An encoder rides on the rear shaft of a motor in bearings of its own. Something must stop its housing from turning, yet let it follow the shaft's wobble. 20,000 are needed a year.

Measured from the shaft's axis and the motor's rear face:

- Motor: two M3 tapped holes at radius 26 mm, opposite each other, for screws with 7 mm washers.
- Housing: two pads at 5.5 mm, 5 mm wide, each with an M2.5 tapped hole at radius 14 mm, a quarter turn from the M3 pair. A boss of 22 mm diameter surrounds its bore, level with the pads. The face around them lies 0.6 mm farther from the motor.
- A 16 mm hub turns in the middle.
- The housing's cover, 44 mm across, starts at 11 mm. The M3 screws are driven past it.
- The housing can be turned by 3° either way before it is fixed.
- Bearing drag is up to 0.01 N m. One count of the encoder is 0.09°, and twist must be far below that.

Stiff in twist and soft along the shaft: a thin flat ring with two wings does both. It is stamped from hard 301 stainless strip, 0.25 mm thick, and the wings are then cranked to an overall height of 5.5 mm, which bridges the gap between housing and motor. They lie along the grain, so the bends cross it.

The ring is 38 mm outside and 23 mm inside, clear of the boss. It is held by its two 2.7 mm holes, a quarter turn from the wings, so four free quarters can flex. I estimate 10 N/mm along the shaft and 130 N m a radian in twist, both to be tested. The drag then turns the housing by 0.01 / 130 rad, or 0.004°, a twentieth of a count.

The wings are 12 mm wide and reach 29.5 mm from the axis, to the washers' outer edge. Their holes are curved slots that allow 4° either way.

CAD program (CadQuery, mm):

```python
"""Spring plate. z = 0 is the top of the housing's pads, and z points to the motor, whose rear face is at z = 5.5. Ring on z = 0, two cranked wings along x. The ring's free quarters give: 10 N a mm along the shaft and 120 to 360 across it, against 130 N m a radian in twist."""

import math
import cadquery as cq

M3_CLEAR = 3.4
WING_R = 26
PLATE_T, PLATE_OFFSET, PLATE_BEND_R, PLATE_D = 0.25, 5.5, 1, 38
PLATE_BORE, WING_W, WING_WEB, WING_TIP, WING_TIP_R, WING_SWING = 23, 12, 19.5, 29.5, 2.5, 4
RING_SCREW_R, RING_HOLE = 14, 2.7


def polar(radius, angle):
    """The point (x, y) at a radius and an angle in degrees."""
    a = math.radians(angle)
    return radius * math.cos(a), radius * math.sin(a)


PLATE_HOLES = [(0, RING_SCREW_R), (0, -RING_SCREW_R)]
WING_ROOT = math.sqrt(PLATE_D ** 2 - WING_W ** 2) / 2

t, r, web, foot, root = PLATE_T, PLATE_BEND_R, WING_WEB, PLATE_OFFSET, WING_ROOT
inner, outer = WING_R - M3_CLEAR / 2, WING_R + M3_CLEAR / 2
slot = (
    cq.Workplane("XY")
    .moveTo(*polar(outer, -WING_SWING))
    .threePointArc((outer, 0), polar(outer, WING_SWING))
    .tangentArcPoint(polar(inner, WING_SWING), relative=False)
    .threePointArc((inner, 0), polar(inner, -WING_SWING))
    .tangentArcPoint(polar(outer, -WING_SWING), relative=False)
    .close()
    .extrude(foot)
)
wing = (
    cq.Workplane("XZ")
    .moveTo(root, 0)
    .lineTo(web - r, 0)
    .tangentArcPoint((web + t, r + t), relative=False)
    .lineTo(web + t, foot - t - r)
    .tangentArcPoint((web + t + r, foot - t), relative=False)
    .lineTo(WING_TIP, foot - t)
    .lineTo(WING_TIP, foot)
    .lineTo(web + t + r, foot)
    .tangentArcPoint((web, foot - t - r), relative=False)
    .lineTo(web, r + t)
    .tangentArcPoint((web - r, t), relative=False)
    .lineTo(root, t)
    .close()
    .extrude(WING_W / 2, both=True)
    .edges("|Z").edges(">X").fillet(WING_TIP_R)
    .cut(slot)
)
part = (
    cq.Workplane("XY")
    .circle(PLATE_D / 2)
    .circle(PLATE_BORE / 2)
    .pushPoints(PLATE_HOLES)
    .circle(RING_HOLE / 2)
    .extrude(t)
    .intersect(cq.Workplane("XY").box(2 * root, 2 * PLATE_D, 4 * t))
    .union(wing)
    .union(wing.rotate((0, 0, 0), (0, 0, 1), 180))
)

result = part
```
